This part keeps a mobile robot's battery from sliding fore and aft on the flat steel floor of a dry, closed bay. From the middle of the battery's footprint, the pack measures 110 mm fore and aft, 190 mm across and 110 mm high, weighs 3.8 kg and rests on foam squeezed to 4 mm; a separate strap, 40 mm wide, holds it down and sideways with one M5 screw into the floor 111 mm to each side, while steel plates stand 69 mm ahead and 72 mm behind, and turning axle ends reach in to 121 mm at each side. Hitting a wall at 0.8 m/s and stopping within 6.5 mm gives 5 g, or 190 N, and we build 100 robots a year.

Only fore-and-aft movement is left to stop, so a shallow channel is enough. I fold it from 1.5 mm DC01, laser-cut and zinc plated; two bends need no tooling of their own.

The channel is 111 mm wide inside, which leaves the battery 0.5 mm at each face. Its walls stand 26 mm high and 160 mm long, and overlap the battery by about 20 mm above the foam. If the whole 190 N bears on a wall's top edge, the bend sees 190 × 24.5 = 4,660 N mm on a section of 160 × 1.5² / 6 = 60 mm³, or 78 MPa. DC01 yields at 140 MPa or more.

Two tabs, 40 mm wide, run out under the strap's feet and share its M5 screws. The cradle needs no fixings of its own, and the tabs end just short of the axle ends.

The part in build123d (millimetres):

```python
"""Battery cradle. Its two tabs lie under the strap's feet."""

from build123d import *

BATTERY_L = 190
BATTERY_W = 110
STRAP_T = 1.5
STRAP_W = 40
STRAP_FOOT = 24
STRAP_BOLT_Y = 111
CRADLE_H = 26
CLEAR = {3: 3.4, 4: 4.5, 5: 5.5, 6: 6.6, 8: 9}


def bent_section(plane, points, thickness, radius):
    """The section of a bent sheet whose middle runs through points; radius is the inside one."""
    with BuildSketch(plane) as section:
        with BuildLine():
            FilletPolyline(*points, radius=radius + thickness / 2)
        trace(line_width=thickness)
    return section.sketch


STRAP_LEG_Y = BATTERY_L / 2 + 0.5 + STRAP_T / 2

x, z = BATTERY_W / 2 + 0.5 + STRAP_T / 2, STRAP_T / 2
with BuildPart() as cradle:
    extrude(bent_section(Plane.XZ, [(-x, CRADLE_H), (-x, z), (x, z), (x, CRADLE_H)], STRAP_T, STRAP_T), BATTERY_L / 2 - 15, both=True)
    with BuildSketch():
        RectangleRounded(STRAP_W, 2 * (STRAP_LEG_Y + STRAP_FOOT), 3)
        with GridLocations(0, 2 * STRAP_BOLT_Y, 1, 2):
            Circle(CLEAR[5] / 2, mode=Mode.SUBTRACT)
    extrude(amount=STRAP_T)

result = cradle.part
```
